- Holds a frameless motor's stator, the rotor's rear bearing, a brake and an encoder board in a dry tube. Two per unit, 200 a year.
- Datum: the motor's front plate, heights to the rear. The plate has a Ø50.02 × 1.2 spigot.
- Stator: Ø50 stack from 5.5 to 19.5 mm, windings of Ø47.5 from 1.5 to 23.5 mm. It runs 0.4 mm from the rotor and gives off 15 W.
- Rear bearing: 10 × 19 × 5, from 22.5 to 27.5 mm, with a 0.5 mm wave washer behind it.
- Brake: Ø39, seated at 28 mm, three M2.5 screws on a 33 mm circle, 0.32 N m.
- Encoder board: on two M2.5 posts on a 45 mm circle.
- Four M3 screws on a 65.5 mm circle hold the motor to the gear.
- Room: Ø72 up to 11 mm, then Ø64, shared with a Ø2.2 cable outside the motor. A Ø3 motor lead leaves to the rear.

The 0.4 mm air gap decides the process. Stator seat and bearing seat are bored in one chucking, so they share an axis. Bare 6061-T6 also carries the winding's heat away.

The stator is bonded into a Ø50.06 bore and stops on a shoulder at 19.5 mm. The same bore fits over the front plate's spigot. Behind the shoulder, Ø48.5 leaves 0.5 mm round the winding.

The 4 mm end wall does three jobs: it holds the sliding bearing in a Ø19.01 seat, takes the brake's threads and takes the posts' threads. The brake's body closes the seat and backs the wave washer.

Outside, a Ø71 × 4 flange takes the M3 screws within the wide part of the tube. The body then drops to Ø56, which leaves 4 mm to the narrow part for the cable. A Ø4 hole with a grommet lets the motor lead out.

The model, in CadQuery:

```python
"""Drive carrier."""

import math
import cadquery as cq

LEAD_IN = 0.5  # chamfer on bores, spigots and rims
BOND_GAP = 0.06
SPLINE_D = 60
DRIVE_D = 71
DRIVE_PCD = (DRIVE_D + SPLINE_D) / 2  # the screws of gear housing and motor stand in the middle of the rim
MOTOR_ANGLES = (54, 126)
CHANNEL_D, CHANNEL_R = 13, 37.5  # way for the read head's cable
SHIELD_SPIGOT_L = 1.2
BALL_D = 19
BALL_SEAT_D = BALL_D + 0.01  # the outer rings slide; the wave washer's 90 N outweigh the gear's 62 N of thrust
STATOR_D = 50
STACK_L = 14
WINDING_D = 47.5
WINDING_L = 4
CARRIER_D, CARRIER_FLANGE_T, CARRIER_WALL, WINDING_GAP = 56, 4, 4, 0.5
BRAKE_PCD = 33
POST_PCD = 45
LEAD_PCD = 43.6
LEAD_ANGLE = 40
STATOR_AT = SHIELD_SPIGOT_L + 0.3  # from the carrier's flange
STATOR_L = STACK_L + 2 * WINDING_L
CARRIER_L = STATOR_AT + STATOR_L + WINDING_GAP + CARRIER_WALL
CLEARANCE = {3: 3.4}


def circle(pcd, count, first=0):
    angles = [math.radians(first + 360 * k / count) for k in range(count)]
    return [(pcd / 2 * math.cos(a), pcd / 2 * math.sin(a)) for a in angles]


def mirrored(pcd, angles):
    return [p for side in (1, -1) for angle in angles for p in circle(pcd, 1, side * angle)]


STATOR_SEAT_D = STATOR_D + BOND_GAP
STACK_STOP, CARRIER_ROOM = STATOR_AT + WINDING_L + STACK_L, CARRIER_L - CARRIER_WALL
WINDING_ROOM_D = WINDING_D + 2 * WINDING_GAP

# Half section: up the outside, down the inside
DRIVE_CARRIER = [
    (DRIVE_D / 2 - 0.3, 0),
    (DRIVE_D / 2, 0.3),
    (DRIVE_D / 2, CARRIER_FLANGE_T - 0.3),
    (DRIVE_D / 2 - 0.3, CARRIER_FLANGE_T),
    (CARRIER_D / 2, CARRIER_FLANGE_T),
    (CARRIER_D / 2, CARRIER_L - LEAD_IN),
    (CARRIER_D / 2 - LEAD_IN, CARRIER_L),
    (BALL_SEAT_D / 2, CARRIER_L),
    (BALL_SEAT_D / 2, CARRIER_ROOM + 0.3),
    (BALL_SEAT_D / 2 + 0.3, CARRIER_ROOM),
    (WINDING_ROOM_D / 2, CARRIER_ROOM),
    (WINDING_ROOM_D / 2, STACK_STOP),
    (STATOR_SEAT_D / 2, STACK_STOP),
    (STATOR_SEAT_D / 2, 0.4),
    (STATOR_SEAT_D / 2 + 0.4, 0),
]

carrier = (
    cq.Workplane("XZ")
    .polyline(DRIVE_CARRIER)
    .close()
    .revolve(360, (0, 0), (0, 1))
    .faces(">Z")
    .workplane(origin=(0, 0, CARRIER_L))
    # motor screws
    .pushPoints(mirrored(DRIVE_PCD, MOTOR_ANGLES))
    .hole(CLEARANCE[3])
    # brake screws
    .pushPoints(circle(BRAKE_PCD, 3, 60))
    .hole(2.5)
    # encoder spacers
    .pushPoints(circle(POST_PCD, 2, 90))
    .hole(2.5)
    # motor lead
    .pushPoints(circle(LEAD_PCD, 1, LEAD_ANGLE))
    .hole(4)
    # lead channel
    .pushPoints([(CHANNEL_R, 0)])
    .hole(CHANNEL_D)
)

result = carrier
```
